A tubular gripper has to be fixed to the floor of an underwater vehicle, and slid out forward for service after loosening it from above.

Its tube is 36 mm across, of hard-anodised aluminium, with its axis 29 mm above the floor. Two supports hold it, 74 mm apart, and the jaws grip 142 mm ahead of the front one. At each support the 10 mm HDPE floor has two countersunk holes for M5 x 16 screws from below, 16 mm apart across the tube and centred under it. All screws are stainless steel A4, set with medium threadlocker, which also keeps the sea water out of their threads.

The jaws may be pulled forward with 30 N and carry 10 N of weight. That puts 29 N down on the front support and 19 N up on the rear. The vehicle works in the sea; 200 supports a year.

To release the tube from above without touching the floor screws, the ring is split at the side and closed by one vertical M4 screw.

The ring is 45 mm outside, a 4.5 mm wall that still flexes enough for the 3 mm slit to close. Two ears reach 33 mm from the axis, and the screw stands at 27.5 mm, clear of the ring. The upper ear is drilled through and the lower one tapped. With 1 kN in the screw and a friction of 0.15, the grip is at least 2 × 1,000 × 0.15 = 300 N, far above the 30 N pull.

The foot is 28 mm wide, with two M5 threads 7 mm deep. The screws enter 6 mm, and about 2.5 mm of metal remains between the drilled holes and the tube.

I chose 6061-T6 because short threads and a sprung ring suit it better than plastic. Each part is 12 mm thick, milled and anodised, with a lead-in at both mouths for sliding the tube.

The part in CadQuery (millimetres):

```python
"""Gripper clamp. The origin is on the tube's axis, midway through the thickness; y points up and z along the tube. The floor is at y = -29."""

import math
import cadquery as cq

PLATE = 10
FLOOR_Z = 4
FLOOR_TOP = FLOOR_Z + PLATE
SLIT = 3
GRIPPER_AT = (-82, -284, 43)
GRIPPER_D = 36
CLAMP_T = 12
CLAMP_D = 45
CLAMP_FOOT = 28
CLAMP_PITCH = 16
CLAMP_EAR = (33, 9)
PINCH_X = 27.5
PITCH = {2: 0.4, 3: 0.5, 4: 0.7, 5: 0.8, 6: 1, 8: 1.25, 10: 1.5}
CLEAR = {2: 2.4, 3: 3.4, 4: 4.5, 5: 5.5, 6: 6.6}
LEAD_IN = 0.4

foot, (reach, half) = FLOOR_TOP - GRIPPER_AT[2], CLAMP_EAR

clamp = (
    cq.Workplane("XY")
    .circle(CLAMP_D / 2)
    .extrude(CLAMP_T / 2, both=True)
    .union(cq.Workplane("XY").center(0, foot / 2).box(CLAMP_FOOT, -foot, CLAMP_T))
    .union(cq.Workplane("XY").box(reach, 2 * half, CLAMP_T, centered=(False, True, True)))
    .edges("|Z")
    .filter(lambda e: abs(math.hypot(e.Center().x, e.Center().y) - CLAMP_D / 2) < 0.01)
    .fillet(2)
)

clamp = (
    clamp.cut(cq.Workplane("XY").cylinder(CLAMP_T, GRIPPER_D / 2))
    .edges("%CIRCLE")
    .filter(lambda e: abs(e.radius() - GRIPPER_D / 2) < 0.01)
    .chamfer(LEAD_IN)
    .cut(cq.Workplane("XY").box(reach, SLIT, CLAMP_T, centered=(False, True, True)))
)

clamp = (
    clamp.copyWorkplane(cq.Workplane("XZ", origin=(0, foot, 0)))
    .pushPoints([(-CLAMP_PITCH / 2, 0), (CLAMP_PITCH / 2, 0)])
    .cboreHole(5 - PITCH[5], 5, 7, 7 + 3 * PITCH[5])
    .copyWorkplane(cq.Workplane("ZX", origin=(PINCH_X, half, 0)))
    .pushPoints([(0, 0)])
    .cboreHole(4, CLEAR[4], half, 2 * half)  # M4
)

result = clamp
```
